This piece carries intake air from a duct into the front of a small turbojet in a target drone, so that the engine draws nothing from inside the body. From the centre of the duct's upward-facing joint, an oval opening 96 mm across the body and 60 mm along it, the engine's forward-facing 72 mm bell lies 60 mm aft and 63 mm up; a 30 mm starter projects 46 mm ahead of the bell's rim. The duct has M4 threads 57 mm to each side, and a 2.35 mm sponge ring at the bell must be squeezed to 1.6 mm. Allow 10 kPa of suction, and let the piece lift out through an opening 137 mm wide. The opening's front edge lies 68 mm ahead of the joint's centre, and a firewall 87 mm ahead; 50 are needed a year.

The air must turn 90 degrees in about 60 mm while its passage changes from oval to round and clears the starter. Sintered PA12 makes that shape in one piece without a mould, which 50 a year would not repay.

The bend's centre line has a radius of 55.4 mm, and the starter reaches into it without touching the wall. Walls are 2 mm. At 10 kPa, the oval end bends with about 0.01 x (48² - 30²) / 4 = 3.5 N mm per mm of length, or some 5 MPa, which PA12 carries.

An 84 mm ring, 3 mm thick, presses on the sponge. The lower flange is also 3 mm thick and has two ears with 4.5 mm holes. Over the ears it measures 126 mm, so it passes the 137 mm opening. With both screws out, the box moves 48 mm forward and 10 mm up on a slant, off the bell and past the starter's tip, which leaves 3 mm to the firewall. Its front is then 16 mm beyond the opening's edge, so it rises another 60 mm, comes back 20 mm, above the starter, and lifts out.

Two screws on one line hold the lower joint together, and bare sintered faces would leak there under suction. A thin film of non-setting, fuel-resistant sealant on the duct's face closes the joint, and is renewed each time the box comes off. The box goes back by the same slant, so it comes down onto the film and does not wipe it away.

CAD program (build123d, mm):

```python
"""Airbox. Turns the air aft, round the starter and into the bell: the engine breathes nothing from inside the body. It comes off forward, with two screws, and goes back onto a fresh film of sealant.
X runs forward, Y to the left and Z up; the centre of the duct's joint lies at (690, 0, -75)."""

import math
from build123d import *

TAPE_W = 5
TAPE_ROOM = 1.6
DUCT_X, DUCT_Z, DUCT_OUTLET, AIRBOX_SCREW_Y = 690, -75, (96, 60), 57  # where the duct turns up and the airbox sits on it
DUCT_WALL = 2
DUCT_FLANGE = 6
DUCT_FLANGE_T = 3
ENGINE_X = 330
ENGINE_Z = -12
BELL_X, BELL_D = ENGINE_X + 300, 72
CUT = Mode.SUBTRACT


def polar(radius, degrees):
    return radius * math.cos(math.radians(degrees)), radius * math.sin(math.radians(degrees))


def rod(diameter, start, end):
    way = Vector(end) - Vector(start)
    return Solid.make_cylinder(diameter / 2, way.length, Plane(origin=start, z_dir=way))


def elbow(centre, radius, turns, sizes, wall):
    """Oval sections round a bend in the plane of symmetry; a turn of 0 lies ahead of its centre, one of 90 above it."""
    sections = []
    for k in range(5):
        c, s = polar(1, turns[0] + (turns[1] - turns[0]) * k / 4)
        blend = (1 - math.cos(math.pi * k / 4)) / 2
        width, height = [a + (b - a) * blend + 2 * wall for a, b in zip(*sizes)]
        place = Plane(origin=(centre[0] + radius * c, 0, centre[1] + radius * s), x_dir=(0, 1, 0), z_dir=(-s, 0, c))
        sections.append(Face(Wire([Edge.make_ellipse(width / 2, height / 2, place)])))
    return sections


def duct_flange(z):
    """The joint between duct and airbox, with an ear on each side."""
    width, length = DUCT_OUTLET
    with BuildPart() as flange:
        with BuildSketch(Plane.XY.offset(z)):
            with Locations((DUCT_X, 0)):
                Ellipse(length / 2 + DUCT_FLANGE, width / 2 + DUCT_FLANGE)
                SlotOverall(2 * AIRBOX_SCREW_Y + 12, 12, rotation=90)
        extrude(amount=DUCT_FLANGE_T)
    return flange.part


AIRBOX_SCREWS = [(DUCT_X, s * AIRBOX_SCREW_Y) for s in (1, -1)]

face, radius, flange = BELL_X + TAPE_ROOM, DUCT_X - BELL_X - TAPE_ROOM - DUCT_FLANGE_T, duct_flange(DUCT_Z)
centre = (DUCT_X - radius, ENGINE_Z - radius)
with BuildPart() as box:
    add([flange, rod(BELL_D + 2 * TAPE_W + 2, (face, 0, ENGINE_Z), (centre[0], 0, ENGINE_Z))])
    for wall, mode in ((DUCT_WALL, Mode.ADD), (0, CUT)):
        sections = elbow(centre, radius, (0, 90), (DUCT_OUTLET, (BELL_D, BELL_D)), wall)
        loft(sections, mode=mode)
        extrude(sections[0], amount=centre[1] - DUCT_Z, dir=(0, 0, -1), mode=mode)
    add([rod(BELL_D, (face, 0, ENGINE_Z), (centre[0], 0, ENGINE_Z)), *[rod(4.5, (x, y, DUCT_Z), (x, y, DUCT_Z + 5)) for x, y in AIRBOX_SCREWS]], mode=CUT)

result = box.part
```
